- Carries four slides, 76 × 26 × 1 mm, through an automatic scanner. Ten per machine, 2,000 a year; customers order up to 86 more.
- Datum: centre of its underside; it enters its slot towards -x.
- Slot: 90.6 mm wide at the back, 93 at the mouth, ledges 4.3 wide on both sides, 12 mm pitch. With the holder home, the ledges end at x = -59.8 and the mouth lies at x = 52.5. It must stay put while the store turns, and not go in backwards.
- Fork: two 2.5 mm pins at x ±59, 2 high, up to 1.5 mm off.
- Microscope seat: three 4 mm balls at (±48, -41.5) and (0, 41.5), tops 0.9 above the underside; magnets at (±42, -41.5) and (±6, 41.5).
- Slides rest at 4.6; all four in one plane.
- The lens comes down to 6.15.
- Light comes from below, over at least 20 × 50 mm of each slide.
- Xylene and alcohol drip on it.

Solvents rule out ABS, and four slides in one plane need stiffness. I mould it in PPS-GF40, 125 × 90 × 6 mm, cored from below into ribs. Upright walls, up to 4.3 mm deep, would drag on the mould, so the hollows, pockets, windows and groove have 1° of draft, less than 0.1 mm a side. Hollows and windows narrow upward, which leaves 21.8 × 67.8 mm for the light. Pockets and groove widen upward from their floors, as the springs have only 0.05 mm to spare in their seats. No moulding is flat enough for focus, so each slide lies on three small pads, and all twelve are milled in one plane at 4.6 mm.

Slides sit at 29 mm pitch over windows of 22 × 68 mm. One end of each slide goes under a lip that leans 8° over it; a groove at the other end takes two leaf springs that press the slides home. The ribs stop at 6 mm, 0.15 under the lens. A moulding this long can warp by more than that and touch the lens, so the cutter that mills the pads also passes over the whole top at 6 mm, with the holder standing on its vees, and takes off whatever is higher.

Funnels 5.5 mm wide lead the fork's pins into 2.9 mm holes. Three vees find the balls, so the holder always sits the same way, and four small magnets go in beside them.

Two 0.7 mm hooks drop behind the slot's ledges until the fork lifts them. Ears 97 mm across are wider than the slot's mouth, so it can't go in backwards.

The part in FreeCAD (millimetres):

```python
"""Holder. Four slides lie in its pockets, over windows for the light. Funnels centre it on the fork's pins, vees on the microscope seat's balls; two hooks keep it in its slot."""

import math
import FreeCAD as App
import Part
from FreeCAD import Vector

PX = Vector(1, 0, 0)
PY = Vector(0, 1, 0)
PZ = Vector(0, 0, 1)


def tan(degrees):
    return math.tan(math.radians(degrees))


def mid(span):
    return (span[0] + span[1]) / 2


def size(span):
    return span[1] - span[0]


def both(half, centre=0):
    return (centre - half, centre + half)


def polar(radius, degrees, centre=(0, 0)):
    return (centre[0] + radius * math.cos(math.radians(degrees)), centre[1] + radius * math.sin(math.radians(degrees)))


SLIDE = (26, 76, 1)  # ISO 8037-1 microscope slide
DRAFT = 0.6
CORE_DRAFT = 1  # of the hollows and windows, which narrow upward, and of the pockets and groove, which widen
HOLDER, HOLDER_R, SLIDE_PITCH = (125, 90, 6), 1.5, 29
HOLDER_EAR, HOLDER_NOSE = ((53.5, 57.5), 48.5), 30  # x and half width of the ears, which enter no slot; half width of the bevelled end
SLIDE_SEAT, HOLDER_ROOF, HOLDER_RIM, HOLDER_WINDOW = 4.6, 3, 2.2, (22, (-35, 33))
SLIDE_X, SPRING_X = [(k - 1.5) * SLIDE_PITCH for k in range(4)], both(SLIDE_PITCH)
PAD_W, PAD_H, PAD_X, PAD_Y = 4, 0.3, 8.5, ((-38.2, -35), (33, 34.9))  # a slide lies on three milled pads: two beside its lip, one at its far end
SLIDE_PLAY, DATUM_LIP, DATUM_LEAN = 0.4, (6, 0.6), 8  # the lip that a slide's end is pressed against leans over it
SPRING_T = 0.4
SPRING_Z = (2.6, 5.8)
SPRING_ROOT = 6
SPRING_TIP = (2.5, 1)
SPRING_ANGLES = (6, 30)
SPRING_GROOVE, SPRING_PAD_X, SPRING_PAD_W = ((50, 57.6), (35, 39.5, 43.2)), 4, 2
HOOK_L, HOOK_Y, HOOK_H, HOOK_FLANK = 2.5, (42, 44.5), 0.7, 60  # they drop behind the ends of the ledges
SEAT_Y, SEAT_X, MAGNET_X = 41.5, 48, 6
SEATS = [*[(x, -SEAT_Y) for x in both(SEAT_X)], (0, SEAT_Y)]  # three vees on three balls
SEAT_MAGNETS = [(x, y) for half, y in ((SEAT_X - MAGNET_X, -SEAT_Y), (MAGNET_X, SEAT_Y)) for x in both(half)]  # right beside the balls, so that their pull doesn't bend the holder
VEE_L = 5
VEE_DEPTH = 1.5
VEE_ANGLE = 100
HOLDER_MAGNET = (4, 1)
GLUE_GAP = 0.1
FORK_PIN_X, FORK_PIN_D, PIN_PLAY, PIN_FUNNEL, PIN_BOSS_D = 59, 2.5, 0.4, 1.3, 7


def oblong(xs, ys, radius=0):
    """A rectangle between two spans, as corners (x, y, radius), counterclockwise."""
    return [(xs[0], ys[0], radius), (xs[1], ys[0], radius), (xs[1], ys[1], radius), (xs[0], ys[1], radius)]


def block(xs, ys, zs):
    """A box between three spans."""
    return Part.makeBox(size(xs), size(ys), size(zs), Vector(xs[0], ys[0], zs[0]))


def hole(point, diameter, depth):
    return Part.makeCylinder(diameter / 2, depth, Vector(point[0], point[1], 0))


def taper(point, diameter, length, degrees):
    """A drafted boss or core: it narrows on its way."""
    return Part.makeCone(diameter / 2, diameter / 2 - length * tan(degrees), length, Vector(point[0], point[1], 0))


def prism(outline, z, length, degrees):
    """An outline of corners (x, y, radius), counterclockwise, raised from z with draft: it narrows on its way, or widens if degrees is negative."""
    inset, rise = length * tan(degrees), Vector(0, 0, length)
    corners = [Vector(x, y, z) for x, y, _ in outline]
    faces, turns = [], []
    for k, corner in enumerate(corners):
        radius = outline[k][2]
        # inward normals of the sides before and after the corner
        before = PZ.cross(corner - corners[k - 1]).normalize()
        after = PZ.cross(corners[(k + 1) % len(corners)] - corner).normalize()
        mitre = (before + after) * (1 / (1 + before.dot(after)))
        if radius:
            centre = corner + mitre * radius
            middle = (before + after).normalize()
            low = [centre - n * radius for n in (before, middle, after)]
            high = [centre - n * (radius - inset) + rise for n in (before, middle, after)]
            faces.append(Part.makeLine(low[0], high[0]).revolve(centre, PZ, math.degrees(before.getAngle(after))))
        else:
            low, high = [corner], [corner + mitre * inset + rise]
        turns.append((low, high))
    foot, top = [], []
    for k, (low, high) in enumerate(turns):
        last_low, last_high = turns[k - 1]
        faces.append(Part.Face(Part.makePolygon([last_low[-1], low[0], high[0], last_high[-1], last_low[-1]])))
        for edges, last, turn in ((foot, last_low, low), (top, last_high, high)):
            edges.append(Part.makeLine(last[-1], turn[0]))
            if len(turn) == 3:
                edges.append(Part.Arc(*turn).toShape())
    faces += [Part.Face(Part.Wire(foot)), Part.Face(Part.Wire(top))]
    return Part.makeSolid(Part.makeShell(faces))


def spring_line():
    """The middle of a slide spring's strip as it sits, from its centre to one tip, whose slope bears on a slide's outer corner."""
    (before, beyond), (arm, tip) = SPRING_TIP, SPRING_ANGLES
    touch = polar(SPRING_T / 2, 90 - tip, (SLIDE_PITCH / 2 + SLIDE[0] / 2 - SLIDE_PLAY / 2, SLIDE[1] / 2))
    knee = polar(-before, -tip, touch)
    return [(SPRING_ROOT, knee[1] + (knee[0] - SPRING_ROOT) * tan(arm)), knee, polar(beyond, -tip, touch)]


SPRING_Y = both(SPRING_T / 2, spring_line()[0][1])


def holder_plan():
    """Its sides taper as the slot's do."""
    (length, width, _), ((neck, tip), ear) = HOLDER, HOLDER_EAR
    side = [
        (-length / 2, width / 2, HOLDER_R),
        (neck, width / 2 + (length / 2 + neck) * tan(DRAFT), 0),
        (neck, ear, 0),
        (tip, ear, HOLDER_R),
        (length / 2, HOLDER_NOSE, HOLDER_R),
    ]
    return [(x, -y, radius) for x, y, radius in side] + side[::-1]


def holder_hollows():
    """What is cored out from below, between the rim, the ribs and the round bosses for pins, vees and magnets."""
    rib, end = HOLDER_RIM / 2, HOLDER_EAR[0][1] - HOLDER_RIM / 2
    edges = [-end, -SLIDE_PITCH, 0, SLIDE_PITCH, end]
    cores = []
    for left, right in zip(edges, edges[1:]):
        cores.append(prism(oblong((left + rib, right - rib), (HOLDER_RIM - HOLDER[1] / 2, HOLDER_WINDOW[1][1]), 1), 0, HOLDER_ROOF, CORE_DRAFT))
    for way in both(1):
        cores.append(prism(oblong(sorted((way * (end + rib), way * (HOLDER[0] / 2 - HOLDER_RIM))), both(HOLDER_NOSE - HOLDER_RIM), 1), 0, HOLDER_ROOF, CORE_DRAFT))
    hollows = Part.makeCompound(cores)
    for point in [(x, 0) for x in both(FORK_PIN_X)] + SEATS + SEAT_MAGNETS:
        hollows = hollows.cut(taper(point, PIN_BOSS_D + 1, HOLDER_ROOF, -CORE_DRAFT))
    return hollows


SLIDE_PADS = [(x + aside, ys) for x in SLIDE_X for aside, ys in ((-PAD_X, PAD_Y[0]), (PAD_X, PAD_Y[0]), (0, PAD_Y[1]))]


def slide_pads():
    return [block(both(PAD_W / 2, x), ys, (SLIDE_SEAT - PAD_H, SLIDE_SEAT)) for x, ys in SLIDE_PADS]


(length, _, height), half_vee = HOLDER, VEE_DEPTH * tan(VEE_ANGLE / 2)
(straight, end), (near, bevel, far) = SPRING_GROOVE


def datum(z):
    return -SLIDE[1] / 2 + (z - SLIDE_SEAT - SLIDE[2]) * tan(DATUM_LEAN)


# a spring is glued in between the rib's end and two pads, which take its thrust
groove = [(-end, near)]
for x in SPRING_X:
    left, right = both((SLIDE_PITCH - SLIDE[0] - SLIDE_PLAY) / 2, x)
    rib_end = SPRING_Y[0] - GLUE_GAP / 2
    groove += [(left, near), (left, rib_end), (right, rib_end), (right, near)]
groove += [(end, near), (end, bevel), (straight, far)]
for x in reversed(SPRING_X):
    for pad in reversed(both(SPRING_PAD_X, x)):
        left, right = both(SPRING_PAD_W / 2, pad)
        groove += [(right, far), (right, SPRING_Y[1]), (left, SPRING_Y[1]), (left, far)]
groove += [(-straight, far), (-end, bevel)]

holder = prism(holder_plan(), 0, height, 1)  # its top is skimmed at this height when the pads are milled
holder = holder.cut(holder_hollows())
holder = holder.cut(prism([(x, y, 0) for x, y in groove], SPRING_Z[0], height, -CORE_DRAFT))
for x in SLIDE_X:
    left, right = both((SLIDE[0] + SLIDE_PLAY) / 2, x)
    lip_left, lip_right = both(DATUM_LIP[0] / 2, x)
    back, lip_front = -SLIDE[1] / 2 - DATUM_LIP[1], HOLDER_WINDOW[1][0]
    pocket = [
        (left, back), (lip_left, back), (lip_left, lip_front), (lip_right, lip_front),
        (lip_right, back), (right, back), (right, near), (left, near),
    ]
    holder = holder.cut(prism([(px, py, 0) for px, py in pocket], SLIDE_SEAT - PAD_H, height, -CORE_DRAFT))
    sections = []
    for z in (0, height):  # the leaning lip is cored from below
        corners = [Vector(px, py, z) for px, py, _ in oblong(both(DATUM_LIP[0] / 2 + (height - z) * tan(CORE_DRAFT), x), (datum(z), 0))]
        sections.append(Part.makePolygon(corners + corners[:1]))
    holder = holder.cut(Part.makeLoft(sections, True, True))
    holder = holder.cut(prism(oblong(both(HOLDER_WINDOW[0] / 2, x), HOLDER_WINDOW[1]), 0, height, CORE_DRAFT))
holder = holder.multiFuse(slide_pads()).removeSplitter()
for x in both(FORK_PIN_X):
    holder = holder.cut(hole((x, 0), FORK_PIN_D + PIN_PLAY, HOLDER_ROOF))
    holder = holder.cut(taper((x, 0), FORK_PIN_D + PIN_PLAY + 2 * PIN_FUNNEL, PIN_FUNNEL, 45))
for point in SEAT_MAGNETS:
    holder = holder.cut(hole(point, HOLDER_MAGNET[0] + GLUE_GAP, HOLDER_MAGNET[1]))
for (x, y), along in zip(SEATS, (PX, PX, PY)):
    start, across = Vector(x, y, 0) - along * (VEE_L / 2), PZ.cross(along)
    a, b, c = start - across * half_vee, start + across * half_vee, start + PZ * VEE_DEPTH
    holder = holder.cut(Part.Face(Part.makePolygon([a, b, c, a])).extrude(along * VEE_L))
heel, flank = -length / 2 + 0.5, -length / 2 + HOOK_L
for y in both(mid(HOOK_Y)):
    profile = [(heel, 0), (heel + HOOK_H, -HOOK_H), (flank - HOOK_H / tan(HOOK_FLANK), -HOOK_H), (flank, 0), (heel, 0)]
    hook = Part.Face(Part.makePolygon([Vector(px, y - size(HOOK_Y) / 2, pz) for px, pz in profile]))
    holder = holder.fuse(hook.extrude(PY * size(HOOK_Y)))

result = holder.removeSplitter()
Part.show(result)
```
